Needed: the top closure of a 20 t hydraulic jack, 50,000 a year. It closes the oil reservoir, guides the ram and is the ram's last stop. Heights are from the cylinder's rim.

- Cylinder: M65 × 1.5 outside, from the rim down to −13.75 mm; 72 mm across below −16.25 mm.
- Ram: 46.84 mm, sliding through. Its piston, 55.7 mm across, must stop at the rim's height.
- Reservoir shell: top face at +1 mm, from 73.4 to 79.3 mm across. A 2 mm rubber packing on it is to be squeezed to 1.6 mm. The shell stands on a second 2 mm packing, in the jack's base, which the cap must squeeze to 1.6 mm too; the +1 mm holds with that done.
- Air above the piston leaves by slots 2.5 mm deep in the cylinder's rim and must reach the reservoir.
- Side force from the ram: about 65 kN with the load 10 mm off centre.
- It is tightened with a spanner.
- Rain and grit must stay out.

The cap should tighten against metal, not rubber. An inner shoulder lands on the cylinder's rim, and the flange then sits 2.6 mm above it, which leaves 3.2 mm for the two packings, 1.6 mm each.

Ductile iron, sand cast, gives the 64 mm hexagon without milling; bore, thread and faces are turned. The ram runs in a 47 mm bore that ends 16 mm above the rim. Less its groove, about 12 mm of it bears, so 65 kN makes 65,000 / (47 × 12.2) = 113 MPa. That is high, and is the price of a low cap.

The groove holds a 2.5 mm O-ring that wipes the ram. The bore is 8.7 mm smaller than the piston, which makes the stop. The thread ends in a relief at the height of the rim's slots, and a 2 mm hole leads from there through the 73 mm skirt to the reservoir.

The model, in OpenSCAD:

```openscad
/* Cap. Tightened on the cylinder's rim, which also sets the squeeze of both packings.
z = 0 is the flange's underside, 2.6 mm above the rim. FLOOR_Z, SHELL_TOP, STOP_Z and the cap's own heights in the list count from the jack's underside */

$fn = 96;
eps = 0.01;

STROKE = 135;
OVERRUN = 1.5;
RELIEF = 2.5;  // length of the thread's relief
STOCK = 2;  // on the casting: machining stock
DRAFT = 2;  // on the casting: degrees of draft
FLOOR_Z = 16;
SHELL_TOP = 180;
PACKING_SET = 1.6;
CAP_D = 79;
CAP_RIM = 186.5;
CAP_TOP = 195;
CAP_HEX = 64;
CAP_CORNER = 6;
CAP_CHAMFER = [8.5, 4.9];
SKIRT_D = 73;
SKIRT_Z = 165.5;
CAP_M = 65;
WIPER_Z = 183.5;
VENT_D = 2;
CAP_Z = SHELL_TOP + PACKING_SET;
RAM_D = 47;
PISTON_T = 5.5;
GUIDE_Z = 0.5;
GUIDE_H = 11;
CUP_H = 7;
CUP_RING_T = 2;
CUP_Z = GUIDE_Z + GUIDE_H + 0.5;
PISTON_H = CUP_Z + CUP_H + CUP_RING_T + PISTON_T;
CYLINDER_L = PISTON_H + STROKE + OVERRUN;
STOP_Z = FLOOR_Z + CYLINDER_L;

CAP_L = CAP_TOP - CAP_Z;
CAP_FLANGE = CAP_RIM - CAP_Z;
CAP_STOP = STOP_Z - CAP_Z;
CAP_FOOT = SKIRT_Z - CAP_Z;
WIPER = [RAM_D + 4, WIPER_Z - CAP_Z, 3.3];  // O-ring groove: root, height, width
VENT = [0, SKIRT_D / 2, CAP_STOP - RELIEF / 2];
HEX_FILLET = 2;  // at the foot of the spanner flats

// Solid of revolution about z, from [radius, z] points.
module turned(points) {
    rotate_extrude() polygon(points);
}

// Points of a square groove that is centred on z, going down.
function groove(outer, root, z, width) = [
    [outer / 2, z + width / 2], [root / 2, z + width / 2],
    [root / 2, z - width / 2], [outer / 2, z - width / 2]
];

// Hexagon with drafted flats and round corners, flared by the fillet at its foot.
module spanner_hex() {
    height = CAP_L - CAP_FLANGE + STOCK;
    corner = (CAP_HEX / 2 - CAP_CORNER) / cos(30);  // from the axis to a corner's centre
    fillet_x = CAP_CORNER + HEX_FILLET / cos(DRAFT) - HEX_FILLET * tan(DRAFT);
    steps = 12;

    // [radius, z] about a corner's centre, going up
    wall = [
        for (i = [0 : steps])
            let (a = 270 - i * (90 - DRAFT) / steps)
            [fillet_x + HEX_FILLET * cos(a), CAP_FLANGE + HEX_FILLET * (1 + sin(a))],
        [CAP_CORNER - height * tan(DRAFT), CAP_FLANGE + height]
    ];

    // each layer reaches down into the flange
    for (i = [0 : len(wall) - 2]) {
        low = wall[i];
        high = wall[i + 1];
        hull()
            for (a = [0 : 60 : 300])
                rotate(a) translate([0, corner, 0])
                    turned([[0, 0], [low[0], 0], low, high, [0, high[1]]]);
    }
}

// What stays as cast: the spanner flats and the top of the flange.
module cap_casting() {
    foot = CAP_FOOT - STOCK;
    translate([0, 0, foot])
        cylinder(r = CAP_D / 2 + STOCK, h = CAP_FLANGE - foot);
    spanner_hex();
}

module machined() {
    bore = RAM_D / 2;
    thread = CAP_M / 2;
    flange = CAP_D / 2;
    wide = CAP_CHAMFER[0];
    high = CAP_CHAMFER[1];
    turned(concat(
        [[bore, CAP_L]],
        groove(RAM_D, WIPER[0], WIPER[1], WIPER[2]),
        [
            [bore, CAP_STOP + 0.5], [bore + 0.5, CAP_STOP], [thread + 0.2, CAP_STOP],
            [thread + 0.2, CAP_STOP - RELIEF], [thread, CAP_STOP - RELIEF],
            [thread, CAP_FOOT], [SKIRT_D / 2 - 0.8, CAP_FOOT],
            [SKIRT_D / 2, CAP_FOOT + 0.8], [SKIRT_D / 2, 0],
            [flange, 0], [flange, CAP_FLANGE - 0.5],
            [flange - 1, CAP_FLANGE + 0.5], [flange, CAP_L - high], [flange - wide, CAP_L]
        ]
    ));
}

module vent() {
    translate(VENT + [0, eps, 0])
        rotate([90, 0, 0])
            cylinder(d = VENT_D, h = SKIRT_D - CAP_M - 3 + eps);
}

difference() {
    intersection() {
        cap_casting();
        machined();
    }
    vent();
}
```
